- Needed: 500,000 a year of the link that joins a jar's clamp lever to the catch on its lid.
- Datum: the centre line of the link's pins in the lever's two coils, clamp shut; z up. The pull holds the pins against the tops of the bores, 0.6 mm above the coils' own axis.
- Coils: 2.8 mm bore, wound in 1.6 mm wire, 17.6 mm over their outer faces. The lever is no wider than this anywhere, and must swing through the link.
- Catch: a rounded notch in a U of 1.8 mm wire, 12.2 mm wide outside. Resting there, the link's centre line is 28.1 mm above the datum and 0.7 mm further from the jar.
- Pull: 40 N when shut, about 80 N as the lever passes dead centre.
- The link must lift off the catch by hand but stay on the lever.
- Length matters: it sets how hard the lid is pressed.
- Dishwasher at 70 °C, no coating that can chip.

A plain U of wire does the whole job: 1.6 mm stainless spring steel, formed from coil and tumbled, with no coating to chip.

The pivot-to-crossbar length is 28.1 mm, and it is gauged because any error changes the lid's squeeze.

The legs start 21 mm apart, 0.9 mm clear of the coils on each side, and close to 17 mm at the crossbar. That lets the lever swing between them. The crossbar is straight for 12 mm where it lies on the catch, and its round corners keep it centred there. All four bends have the same 2.5 mm radius.

The ends turn inward as pins 8 mm long, which reach right through the coils. With one pin in first, the other leg opens 5.4 mm to go on.

At dead centre each pin carries 40 N about 3.9 mm from its leg: 40 × 3.9 / 0.40 = 390 MPa, low for this wire.

The model, in CadQuery:

```python
"""Latch loop."""

from math import cos, radians, sin
import cadquery as cq

BAND_WIRE, WIRE = 1.8, 1.6  # the catch and the band round the jar's neck; the lever and this link
EYE_R = 2.2
PLAY = 0.02  # where a loaded wire bears
SIT = 2
RIM_Z = 104.0
NECK_BAND_Z = 93.5
GASKET_T = 2.5
SQUEEZE = 0.45  # 18% of the gasket, under 40 N at the catch and 30 N at the lid's hinge
LID_Z = RIM_Z + GASKET_T - SQUEEZE
LID_BAND_H = 3.5
LID_BAND_Z = LID_Z + LID_BAND_H
EYE_ROOT_X = -32.2
EYE_LEG = 3.8
CATCH_ROOT_X, CATCH_LEG, CATCH_DIP, CATCH_Y = -29.7, 4.0, 10, 5.2
CATCH_RISE = 22
NOTCH_R = 8.0
CRANK_LEG, CRANK_TILT = 10.0, 11
LOOP_Y, LOOP_TOP_Y, LOOP_R = 10.5, 8.5, 2.5
PIN_END_Y = 2.5
PIN_LEAN = 24  # of the lever's thrust on the wire eyes it pivots in, with its coils on the jar's shoulder


def way(angle):
    """Unit vector in the side view, counted from +x toward +z."""
    return cq.Vector(cos(radians(angle)), 0, sin(radians(angle)))


def at_y(point, y):
    return cq.Vector(point.x, y, point.z)


ON_BAND = (BAND_WIRE + WIRE) / 2 + PLAY
COIL = way(CRANK_TILT - 90) * CRANK_LEG + way(CRANK_TILT) * EYE_R
EYE = cq.Vector(EYE_ROOT_X, 0, 0) + way(180 + SIT) * EYE_LEG + way(SIT - 90) * EYE_R
KNEE = cq.Vector(CATCH_ROOT_X, CATCH_Y, 0) + way(180 + CATCH_DIP) * CATCH_LEG
NOTCH = KNEE + way(90 + (CATCH_DIP - CATCH_RISE) / 2) * (NOTCH_R / cos(radians(CATCH_DIP + CATCH_RISE) / 2))
NECK, LID_RING = cq.Vector(0, 0, NECK_BAND_Z), cq.Vector(0, 0, LID_BAND_Z)
PIVOT = NECK + EYE + way(90 + PIN_LEAN) * (EYE_R - ON_BAND)
LOOP_PIN = PIVOT + COIL + way(90) * (EYE_R - WIRE - PLAY)
SEAT = LID_RING + at_y(NOTCH, 0) + way(-90) * (NOTCH_R - ON_BAND)


def latch_loop_path():
    """Pin, leg and crossbar, on each side."""
    top = SEAT - LOOP_PIN
    half = [cq.Vector(0, PIN_END_Y, 0), cq.Vector(0, LOOP_Y, 0), at_y(top, LOOP_TOP_Y)]
    other_half = [at_y(point, -point.y) for point in reversed(half)]
    return cq.Wire.makePolygon(half + other_half).fillet(LOOP_R)


path = latch_loop_path()
diameter = WIRE

result = cq.Workplane("XZ", origin=(0, PIN_END_Y, 0)).circle(diameter / 2).sweep(path)
```
